- Carries the fixed cap over a spinning laser scanner on a robot vacuum, and closes the gap round the scanner.
- Datum: the scanner's axis; heights above the floor, mm; the robot's front is at 270°.
- Scanner head: radius 30.5, up to z 93, looking out level at z 82.5. It must see as much of the circle as possible.
- Scanner base: a drum of radius 34 up to z 72, and three M2.5 threaded posts at radius 42.5, at 90°, 210° and 330°, with tops at z 68.
- Cap: radius 36, lower edge z 86.4, ceiling z 95.2. Its wall reaches in to radius 32.9, with a groove 4.8 mm wide and out to radius 34.2 wherever a post stands.
- Top panel: a round hole of radius 38.2 at z 75 to 77.
- If the robot drives under a low rail, the cap takes 25 N from the side.
- 100,000 a year.

The cap has to stand on something, and whatever holds it blocks the laser. Three posts are the fewest that stand firm. Each is 4.6 mm wide and hides about 8°, or 25° in all.

With 25 N on the cap, each post takes 8.3 N over the 18 mm from the ring to the cap's ceiling. Held at both ends it sees 75 N mm, about 27 MPa at its slimmer upper end. I choose PC-ABS over plain ABS because such knocks come suddenly and often. The posts run on up to the cap's ceiling, where the cap is welded to them.

The ring is a 1.8 mm wall that fits the panel's hole with 0.3 to 0.4 mm of gap. A flange turns inward at its top to radius 31.6, 1.1 mm from the spinning head, to keep dirt out. Three feet reach out to the threaded posts, between the cap's posts. It is injection moulded and parts along the axis.

The part in build123d (millimetres):

```python
"""Turret ring."""

import math
from build123d import *

THIN = 1.8
DRAFT = 0.6
HEIGHT = 97
TURRET_POSTS = (270, 30, 150)
TURRET_FEET = (90, 210, 330)


def join(*solids):
    add(list(solids))


def cut(*solids):
    add(list(solids), mode=Mode.SUBTRACT)


def polar(r, angle, x=0, y=0):
    return x + r * math.cos(math.radians(angle)), y + r * math.sin(math.radians(angle))


def rounded(shape, corners):
    """Rounds the corners nearest to each (x, y, radius)."""
    for x, y, r in corners:
        shape = shape.fillet_2d(r, [shape.vertices().sort_by_distance((x, y, 0))[0]])
    return shape


def outline(points):
    """A polygon through (x, y) or (x, y, corner radius)."""
    return rounded(Face(Wire.make_polygon([p[:2] for p in points])), [p for p in points if len(p) > 2 and p[2]])


def rect(x0, x1, y0, y1, r=0):
    (x0, x1), (y0, y1) = sorted((x0, x1)), sorted((y0, y1))
    return outline([(x0, y0, r), (x1, y0, r), (x1, y1, r), (x0, y1, r)])


def slab(sketch, z0, z1, draft=DRAFT):
    """Extrudes a sketch that has its true size at z0 and narrows by the draft toward z1."""
    solid = Solid.extrude(Pos(0, 0, z0) * sketch.faces()[0], (0, 0, z1 - z0))
    if not draft:
        return solid
    sides = [f for f in solid.faces() if abs(f.normal_at().Z) < 0.5]
    return solid.draft(sides, Plane((0, 0, z0), z_dir=(0, 0, z1 - z0)), draft)


def block(x0, x1, y0, y1, z0, z1, r=0, draft=DRAFT):
    return slab(rect(x0, x1, y0, y1, r), z0, z1, draft)


def box(x0, x1, y0, y1, z0, z1, r=0):
    return block(x0, x1, y0, y1, z0, z1, r, 0)


def rod(a, b, d):
    return Solid.make_cylinder(d / 2, math.dist(a, b), Plane(a, z_dir=Vector(b) - Vector(a)))


def pin(x, y, d, z0, z1):
    return rod((x, y, min(z0, z1)), (x, y, max(z0, z1)), d)


def turned(profile, x=0, y=0):
    """Revolves a profile of (radius, z) about the upright through x, y."""
    return Pos(x, y) * Rot(0, 0, 90) * Solid.revolve(Plane.XZ * outline(profile), 360, Axis.Z)


def radial(angle, r=0, z=0):
    """A place at a radius and angle about the axis, whose y points outward."""
    return Location((*polar(r, angle), z), (0, 0, angle - 90))


with BuildPart() as ring:
    join(turned([(36.1, 68), (37.9, 68), (37.8, 77.2), (31.6, 77.2), (31.6, 75.6), (36, 75.6)]))
    join(*[radial(a) * block(-2.3, 2.3, 31.7, 34.05, 77, HEIGHT - THIN) for a in TURRET_POSTS], *[radial(a) * box(-4, 4, 36.5, 46, 68, 70) for a in TURRET_FEET])
    cut(*[pin(*polar(42.5, a), 2.8, 67, 71) for a in TURRET_FEET])

result = ring.part
```
